- Softens the beam edge of a stage light with twelve round cells in a row. The crew takes it off by hand for a harder beam.
- It lies on a flat steel plate, 981 × 58 mm. The cells are 42 mm windows on the centreline, 82.5 mm apart.
- Four posts, 4.2 mm across, stand 2 mm out of the plate on its centreline, at −412.5, −82.5, 82.5 and 412.5 mm from mid-length. Thumb screws with 12 mm heads seat on the posts.
- The temperature may change by 50 K between a cold store and full light. The strip must not buckle or bind.
- It gets handled, dropped and packed in cases.
- 2,000 a year, plus spares.

Since it is dropped and packed, I choose matt polycarbonate over glass or acrylic. At 1.5 mm it leaves 0.5 mm under the thumb screws' heads, so it is held but never clamped.

Polycarbonate grows about 53 millionths per kelvin more than steel. One round hole, at −82.5 mm, fixes the strip. The farthest post is 495 mm from it, so over 50 K the strip moves 495 × 50 × 0.000053 = 1.3 mm there. The other three holes are slots, 8 mm long and 4.6 wide, which give a 4.2 mm post 1.9 mm each way. The 12 mm heads still cover them.

The outline is 980 × 58 mm with 2 mm corner radii, so it covers every window. It is a flat shape with no small webs, and a steel-rule die cuts it in one stroke.

The part in OpenSCAD (millimetres):

```openscad
// Filter.

$fn = 96;

PITCH = 82.5;
FRONT_W = 58;
FILTER_L = 980;
FILTER_T = 1.5;
FILTER_R = 2;
THUMB_X = [for (n = [-5, -1, 1, 5]) n * PITCH];
FILTER_HOLE = 4.6;
FILTER_SLOT = 8;
FILTER_FIXED = THUMB_X[1];
FILTER_SLOTS = [THUMB_X[2], THUMB_X[0], THUMB_X[3]];

module slot(length, d) {
    hull()
        for (side = [-1, 1])
            translate([side * (length - d) / 2, 0])
                circle(d = d);
}

module frost() {
    linear_extrude(FILTER_T)
        difference() {
            offset(r = FILTER_R)
                offset(delta = -FILTER_R)
                    square([FILTER_L, FRONT_W], center = true);

            translate([FILTER_FIXED, 0])
                circle(d = FILTER_HOLE);

            for (x = FILTER_SLOTS)
                translate([x, 0])
                    slot(FILTER_SLOT, FILTER_HOLE);
        }
}

frost();
```
